As a wheelchair's legrest rises, a link between the seat and the footplate's slide draws the slide out, so that the rider's knees stay free. You design the link's middle piece.

The two pins are 353.5 apart, both across the chair. At each one sits a bought eye bolt M8, 125 long from the eye's centre, with 50 mm of thread at its end and a lock nut. The fitter sets the rider's leg length by screwing the eyes in or out, about 10 mm each.

If the rider stands on the footplate, the link is pulled with 1,200 N. Otherwise it carries a few hundred newtons, in either direction. It runs near the shins and will be wrapped in foam, so keep it slim and smooth. 3,000 a year.

With an eye at each end the link only pulls or pushes, so a straight round bar will do. I saw it from 14 mm free-cutting steel, which taps cleanly, and blacken it.

The bar is 143.5 long. Each eye's centre then stands 105 from its end, and 20 mm of thread is engaged. The M8 threads are 30 deep, so each eye can go 10 mm further in.

Fourteen millimetres leave a 3 mm wall round the thread: 1,200 N on 104 mm² is 12 MPa. The smaller pushes won't buckle it: if the whole 353 mm were no thicker than the thread's core, it would hold 1.4 kN. The full shanks and the thicker bar add to that.

Both threads are right-handed, so one eye is taken off its pin for setting. That is acceptable for a job done once per rider, and it keeps to stock eye bolts.

The model, in build123d:

```python
"""Leg link."""

import math
from functools import cache
from build123d import *

Z = Vector(0, 0, 1)
ADD = Mode.ADD
CUT = Mode.SUBTRACT
UPRIGHT = (Align.CENTER, Align.CENTER, Align.MIN)
PITCH = {3: 0.5, 4: 0.7, 5: 0.8, 6: 1, 8: 1.25, 10: 1.5, 14: 1.5}
CORE = {3: 2.5, 4: 3.3, 5: 4.2, 6: 5, 8: 6.8, 10: 8.5}
DRILL_POINT = 0.3  # height of a 118 degree point, in diameters
LINK_TOP, LINK_FOOT, LINK_D, LINK_THREAD = (224, 514), (192, 162), 14, 30
LINK_LENGTH = math.dist(LINK_TOP, LINK_FOOT)
EYE_REACH = 105


def at(point, way=Z, x=None):
    """A place: its z axis along way."""
    return Location(Plane(origin=point, z_dir=way, x_dir=x))


def bosses(d, starts, way, length, mode=ADD, draft=0):
    with Locations([at(p, way) for p in starts]):
        if draft:
            Cone(d / 2, d / 2 - length * math.tan(math.radians(draft)), length, align=UPRIGHT, mode=mode)
        else:
            Cylinder(d / 2, length, align=UPRIGHT, mode=mode)


def holes(d, starts, way, depth):
    bosses(d, starts, way, depth, CUT)


def blind(d, starts, way, depth):
    """Drilled holes that end in the drill's point."""
    holes(d, starts, way, depth)
    with Locations([at(Vector(p) + way * depth, way) for p in starts]):
        Cone(d / 2, 0, DRILL_POINT * d, align=UPRIGHT, mode=CUT)


def tapped(d, starts, way, depth):
    """Blind threads, drilled three pitches deeper."""
    holes(d, starts, way, depth)
    blind(CORE[d], starts, way, depth + 3 * PITCH[d])


@cache
def make_leg_link():
    """Along z from the lower eye's middle."""
    start, end = EYE_REACH, LINK_LENGTH - EYE_REACH
    with BuildPart() as link:
        bosses(LINK_D, [(0, 0, start)], Z, end - start)
        for z, way in ((start, Z), (end, -Z)):
            tapped(8, [(0, 0, z)], way, LINK_THREAD)
    return link.part


result = make_leg_link()
```
